A cast hood covers an electronics board on a robot's base, and dust and oil mist must stay out of the joint between them. Take the middle of the base's opening as origin: the opening is 88 mm along x and 176 along y. Four M6 screws pass at x = -68 and +48, y = ±103. The hood presses with a rim 6 mm wide and four corner pads; its outer edge runs at x = +62 and y = ±118, and in front at x = -56 up to y = ±70, then slants to x = -94 at the sides. A steel plate lies 2 mm in front of that edge. The hood comes off when batteries are changed, so the seal is used again. Yearly need: 600.

The joint is flat, opened now and then, and follows an odd outline, so a flat sheet seal is enough; a cord would need a groove milled round that shape. I choose NBR because of the oil mist, 1 mm thick, which the screws close to about 0.8 mm.

The outer edge follows the hood's, so nothing sticks out toward the steel plate. The inner edge follows the base's opening. That makes the sheet wider than the hood's 6 mm rim, 12 mm at the narrowest side, so it stays flat when it's handled and the rim always lands on rubber.

The four holes are 6.6 mm, so the screws keep the sheet within 0.3 mm of its place. They go in through the hood, so until then the sheet lies loose on the base, and its holes are lined up with the threads by eye before the hood goes on. At least 7 mm of rubber remains round them. At this volume the outline is cut by laser from sheet, with no die to make.

The part in CadQuery (millimetres):

```python
"""Hood gasket. x and y run from the robot's swivel axis, z from the base's foot: the opening's middle is at x = 306, y = 0, and the sheet lies on z = 160."""

import cadquery as cq

GASKET = 1
CLEAR = {3: 3.4, 4: 4.5, 5: 5.5, 6: 6.6, 8: 9, 10: 11, 12: 13.5, 20: 22}


def rect(u0, u1, v0, v1, radius):
    return [(u0, v0, radius), (u1, v0, radius), (u1, v1, radius), (u0, v1, radius)]


def mirrored(half):
    return [*half, *((u, -v, *rest) for u, v, *rest in reversed(half) if v)]


BOX_TOP = 160
HOOD = mirrored([(250, -70, 32), (212, -118, 8), (368, -118, 10)])
HOOD_OPENING = rect(262, 350, -88, 88, 12)
HOOD_SCREWS = mirrored([(238, -103), (354, -103)])


def block(start, end, corners):
    """Extrudes an outline from start to end and rounds each corner with its own radius."""
    body = (
        cq.Workplane("XY", origin=(0, 0, start))
        .polyline([(u, v) for u, v, _ in corners])
        .close()
        .extrude(end - start)
    )
    for u, v, radius in corners:
        corner = cq.selectors.NearestToPointSelector((u, v, (start + end) / 2))
        body = body.edges("|Z").edges(corner).fillet(radius)
    return body


level = BOX_TOP

screws = (
    cq.Workplane("XY", origin=(0, 0, level))
    .pushPoints(HOOD_SCREWS)
    .circle(CLEAR[6] / 2)
    .extrude(GASKET)
)

sheet = (
    block(level, level + GASKET, HOOD)
    .cut(block(level, level + GASKET, HOOD_OPENING))
    .cut(screws)
)

result = sheet
```
